- Inner web of a hollow aileron on an unmanned aeroplane. It ties the upper and lower skins together between the end fittings, so that the thin shell keeps its depth.
- Datum: the hinge axis; y runs outward along the wing.
- The aileron has a round nose about the axis, radius 13.5 at y 900 and 10 at y 1490. From there flat faces run to the trailing edge, 93 and 79 mm behind the axis.
- Its skins are 1 mm thick.
- The end fittings reach inward to y 917.5 and 1472.5.
- A 4 mm hinge rod passes along the axis and must not be touched.
- Air load on the whole aileron: about 30 N, with 0.8 N·m about the hinge.
- Closed inside, but not sealed: the rod runs through a plain bush in each end fitting, and damp can creep in past it. 240 a year.

Two thin skins need a straight spacer that bonds well to both. A strip of 4 mm plywood, laser-cut, is light and gives each skin a 4 mm land for adhesive.

It stands 4 mm behind the hinge axis. That leaves 2 mm to the rod and still puts the web close to the aileron's deepest place.

The height tapers with the aileron, from 22.7 mm inboard to 16.3 mm outboard. It is taken at the web's rear face, where the skins are closer together, so the square-cut strip fits without bevelling. The length of 554.7 mm leaves a gap of 0.15 mm at each end fitting.

The strip is the same above and below its middle, so one shape serves both wings. Damp can creep in past the rod, so its faces and ends are varnished before it is fitted. The two long edges stay bare for the adhesive, which seals them.

The model, in FreeCAD:

```python
"""Aileron web, drawn flat: x runs outward along the wing (the brief's y, from the aeroplane's middle), y is the height from the hinge axis,
and z runs aft from the web's front face, which stands 4 behind the axis."""

import math
import FreeCAD as App
import Part
from FreeCAD import Vector

GLUE = 0.15  # bond line
THIN_PLY = 4
WING_ROOT, WING_TIP = (100, -100, 331, 47, 17), (1562, -85, 280, 24, 11)
AILERON_Y = 900
AILERON_END = 1490
AILERON_X = 118
AILERON_R = (13.5, 10)
FLAP_WALL = 1
FLAP_FLANGE = 4.5
FLAP_PLUG = 12
FLAP_FLOAT = 1
FLAP_WEB_X = 4


def between(a, b, value):
    """The row on the straight line through two rows whose first entry is value."""
    return [p + (q - p) * (value - a[0]) / (b[0] - a[0]) for p, q in zip(a, b)]


AILERON_ROWS = tuple((y, r, sum(between(WING_ROOT, WING_TIP, y)[1:3]) - AILERON_X) for y, r in zip((AILERON_Y, AILERON_END), AILERON_R))
AILERON_SKIN = (AILERON_Y + FLAP_FLOAT + FLAP_FLANGE, AILERON_END - FLAP_FLOAT - FLAP_FLANGE)
rows = AILERON_ROWS
skin = AILERON_SKIN

edge = []
for y in (skin[0] + FLAP_PLUG + GLUE, skin[1] - FLAP_PLUG - GLUE):
    _, radius, chord = between(*rows, y)
    wedge = math.asin(radius / chord)
    edge.append((y, (radius - FLAP_WALL - (FLAP_WEB_X + THIN_PLY) * math.sin(wedge)) / math.cos(wedge)))

points = [Vector(y, -z, 0) for y, z in edge] + [Vector(y, z, 0) for y, z in edge[::-1]]
web = Part.Face(Part.makePolygon(points + points[:1])).extrude(Vector(0, 0, THIN_PLY))

result = web
Part.show(result)
```
